Lowest conductor in a moulded contact plate: it joins a backplane blade to a card without solder. Dimensions in mm, from the header's floor and the blade's middle line.
- Blade: upright, 0.3 thick, 0.7 high, 4.9 long, the last 0.3 pointed; up to 0.07 off centre sideways. About 0.3 N on each face, with no net side push; wipe at least 1.
- Until 7.7 back, seen from the header, stay within 0.75 to the left and 0.2 to the right above the line, and the other way round below it. Stay within 0.5 above and below the line as far as 4.8 back, and within 0.57 from there.
- Plastic holds it from 7.05 back.
- Card: top 0.2 below the line, edge 10.15 back, at least 1.0 thick. Plated hole 11.5 back, 0.34 to 0.44 wide.
- Its pair's other half runs above; there is no ground below. The pair should keep 100 ohm.
- Die limit: no web or slot under 0.8 of the strip's thickness.
- 0.75 A, 100 matings, 1.6 million a year.

Hole and die limit fix the strip at 0.175 mm. The tail is an eye 0.47 mm wide with a 0.19 mm slot and legs of 0.14 mm, 0.8 of the strip. Shut, it would be 0.28 mm, and the smallest hole leaves a chord of 0.29 mm.

Two beams press on opposite faces of the blade, so their forces cancel. Each tapers from 0.475 mm and is lifted 0.22 mm, which gives 0.3 N and 425 MPa. An off-centre blade raises that to 560 MPa, so the phosphor bronze must be hard-rolled. The crests lie 3.45 mm back and wipe 1.15 mm, not counting the point. Their tips flare at 45° to let the blade in.

Behind the beams the track climbs 1.1 mm, which leaves plastic between it and the card, then turns down to the hole. It widens from 0.45 to 0.8 mm there, to make up for the missing ground.

It is stamped and formed in a progressive die, with gold on the crests and tin on the tail.

The part in CadQuery (millimetres):

```python
"""Signal contact 1. Seen from the header, x runs to the right; y runs back from its floor, and z up from a line 5.4 above the blade's middle."""

from math import cos, radians, sin, tan
import cadquery as cq

ROWS = 9
COL_PITCH, ROW_PITCH = 1.9, 1.35
FIT = 0.02
SEAT_Z = -5.6  # the card's top face
STOP_Y = 7.7  # the end of the narrow room round the beams
STRIP, BEND_R = 0.175, 0.35
SIGNAL_W = 0.45
BEAMS_W, BEAM_SLOT, BEAM_BASE = 1.1, 0.15, (6.85, 7.1)  # shoulders of 45 degrees lead from the short base into the track, which keeps the impedance
BEAM_TIP_Y, BEAM_TIP_W = 2.5, 0.3
BEAM_ROOT, BEAM_LEGS = 6.7, ((1.15, 20), (2.35, -10), (0.5, 45))  # length and angle; the blade lifts each crest 0.22, at 0.3 N, and the short tip stays off its groove's wall
JOG_Y, LANE_Z = (STOP_Y, 9.1), -4.3  # pairs of about 100 ohm in the plastic
CORNER = 0.5
END_TRACK_W = 0.8  # there is no ground below, so the track is wider from the top of its climb to its tail
TAIL_Y, TAIL_L, TAIL_SHOULDER = 11.5, 1.2, 0.3
NECK_W, TIP_W, EYE_W = 0.28, 0.15, 0.47  # eye of a needle for a plated hole of 0.34 to 0.44, IEC 60352-5
EYE_DEPTH, EYE_L, EYE_FLAT, EYE_SLOT = 0.5, 0.9, 0.2, 0.19
NOSE_Y = 7.05

ROW_Z = -(ROWS // 2) * ROW_PITCH


def outline(points):
    """A flat piece of the strip, with its outline through the points."""
    return cq.Workplane("YZ").polyline(points).close().extrude(STRIP / 2, both=True)


def ribbon(points, width):
    """A strip of even width along the points, mitred at each corner."""
    points = [cq.Vector(*p) for p in points]
    runs = [(b - a).normalized() for a, b in zip(points, points[1:])]
    normals = [cq.Vector(-run.y, run.x) for run in runs]
    mitres = [(m + n) * (width / 2 / (1 + m.dot(n))) for m, n in zip(normals[:1] + normals, normals + normals[-1:])]
    return outline([p + m for p, m in zip(points, mitres)] + [p - m for p, m in zip(points, mitres)][::-1])


def tail(y, top):
    """A press-fit tail that hangs from the height top: two legs of even width round an eye."""
    a, b, c, d = [SEAT_Z - EYE_DEPTH + length / 2 for length in (EYE_L, EYE_FLAT, -EYE_FLAT, -EYE_L)]
    side = [(NECK_W, top), (NECK_W, a), (EYE_W, b), (EYE_W, c), (NECK_W, d), (TIP_W, SEAT_Z - TAIL_L)]
    legs = outline([(y + w / 2, z) for w, z in side] + [(y - w / 2, z) for w, z in side[::-1]])
    left, right = y - EYE_SLOT / 2, y + EYE_SLOT / 2
    eye = outline([(y, a - FIT), (right, b - FIT), (right, c + FIT), (y, d + FIT), (left, c + FIT), (left, b - FIT)])
    return legs.cut(eye)


def leaf(start, root, legs):
    """A spring's edge, seen from above: along y from start to root, then bent into legs that lean toward +x."""

    def along(angle):
        return cq.Vector(sin(radians(angle)), -cos(radians(angle)))

    def across(angle):
        return cq.Vector(cos(radians(angle)), sin(radians(angle))) * (STRIP / 2)

    # the middle of the strip: its ends, and the start and end of each bend
    middle = [(cq.Vector(0, start), 0)]
    corner, angle = cq.Vector(0, root), 0
    for length, lean in legs:
        reach = (BEND_R + STRIP / 2) * tan(radians(abs(lean - angle) / 2))
        middle += [(corner - along(angle) * reach, angle), (corner + along(lean) * reach, lean)]
        corner, angle = corner + along(lean) * length, lean
    middle.append((corner, angle))

    left = [p + across(angle) for p, angle in middle]
    right = [p - across(angle) for p, angle in middle]
    edge = cq.Workplane("XY").moveTo(right[0].x, right[0].y)
    for side in (left, right[::-1]):
        edge = edge.lineTo(side[0].x, side[0].y)
        for a, b in zip(side[1:-1:2], side[2:-1:2]):
            edge = edge.lineTo(a.x, a.y).tangentArcPoint(b, relative=False)
        edge = edge.lineTo(side[-1].x, side[-1].y)
    return edge.close()


def track():
    """The flat part of a contact, from the base of its beams to its tail."""
    line = [
        (NOSE_Y, ROW_Z),
        (JOG_Y[0], ROW_Z),
        (JOG_Y[1], LANE_Z),
        (TAIL_Y - CORNER, LANE_Z),
        (TAIL_Y, LANE_Z - CORNER),
        (TAIL_Y, SEAT_Z + TAIL_SHOULDER),
    ]
    base = [(y, BEAMS_W) for y in BEAM_BASE] + [(BEAM_BASE[1] + (BEAMS_W - SIGNAL_W) / 2, SIGNAL_W)]
    return (
        ribbon(line, SIGNAL_W)
        .union(ribbon(line[2:], END_TRACK_W))
        .union(outline([(y, ROW_Z + w / 2) for y, w in base] + [(y, ROW_Z - w / 2) for y, w in base[::-1]]))
        .union(tail(*line[-1]))
    )


def beam(side):
    """An upper beam. It tapers to its tip, bows out to that side, and presses on that face of the blade."""
    taper = (
        cq.Workplane("YZ")
        .polyline([
            (BEAM_BASE[0], BEAM_SLOT / 2),
            (BEAM_BASE[0], BEAMS_W / 2),
            (BEAM_TIP_Y, BEAM_SLOT / 2 + BEAM_TIP_W),
            (BEAM_TIP_Y, BEAM_SLOT / 2),
        ])
        .close()
        .extrude(COL_PITCH, both=True)
    )
    legs = [(length, side * angle) for length, angle in BEAM_LEGS]
    return leaf(BEAM_BASE[0], BEAM_ROOT, legs).extrude(BEAMS_W).intersect(taper)


# One conductor: two beams that pinch the blade between them, track and tail.
upper = beam(-1)
lower = upper.rotate((0, 0, 0), (0, 1, 0), 180)
result = (
    track()
    .union(upper.translate((0, 0, ROW_Z)))
    .union(lower.translate((0, 0, ROW_Z)))
)
```
